Two upright steel channels guide the lifting frame of a pallet truck. A removable crossbar ties their tops, and it needs a seat on each channel.

- The datum is the channel's outer web face, where it meets the rear face of the wall in front of it.
- The channel is 82.5 mm deep from that wall. Its inside must stay open to the top, as the lifting frame is lowered in from above.
- The crossbar is a box tube with a 3.2 mm lower wall. It rests level with the channel's top and covers 67 mm outward and 94 mm rearward.
- Its two 11 mm holes are 23.6 mm outward, and 25 and 65 mm rearward. Screws are driven from above, through the tube.
- Allow 2 kN sideways, a tenth of the payload.
- Yearly need: 400, for indoor use.

The seat has to stay clear of the channel's inside, so it is a plate welded to the outer web, flush with the top. It measures 46.5 × 82.5 mm and runs the channel's full depth, which gives the weld its longest line.

The crossbar comes off whenever the lifting frame does. Two tapped M10 holes let one person undo it from above, with no nut to hold below.

The plate is 12.7 mm S235, laser cut and tapped. An M10 × 16 screw through the 3.2 mm tube wall then uses the whole thread, about 1.3 diameters. The side load is small for this joint: 2 kN over two screws is 1 kN each.

CAD program (FreeCAD, mm):

```python
"""Crosshead lug.

x runs outward from the truck's middle and y rearward; the brief's datum is at x = 338.45, y = 237.94.
The plate's underside is at z = 0, and the channel's top at z = 12.7.
"""

import FreeCAD as App
import Part
from FreeCAD import Vector

T79 = 7.94
T127 = 12.7
HALF = 385
BACK_Y = 230
MAST_Y = BACK_Y + T79
UPRIGHT_X = 294
UPRIGHT_W = 82.55
UPRIGHT_H = 44.45
CROSS_SCREWS = [(362, MAST_Y + 25), (362, MAST_Y + 65)]


def pierce(plate, t, d, spots):
    """Holes through a plate that lies on z = 0."""
    holes = [Part.makeCylinder(d / 2, t + 1, Vector(x, y, -0.5)) for x, y in spots]
    return plate.cut(holes)


x0 = UPRIGHT_X + UPRIGHT_H
lug = Part.makeBox(HALF - x0, UPRIGHT_W, T127, Vector(x0, MAST_Y, 0))

result = pierce(lug, T127, 10, CROSS_SCREWS)
Part.show(result)
```
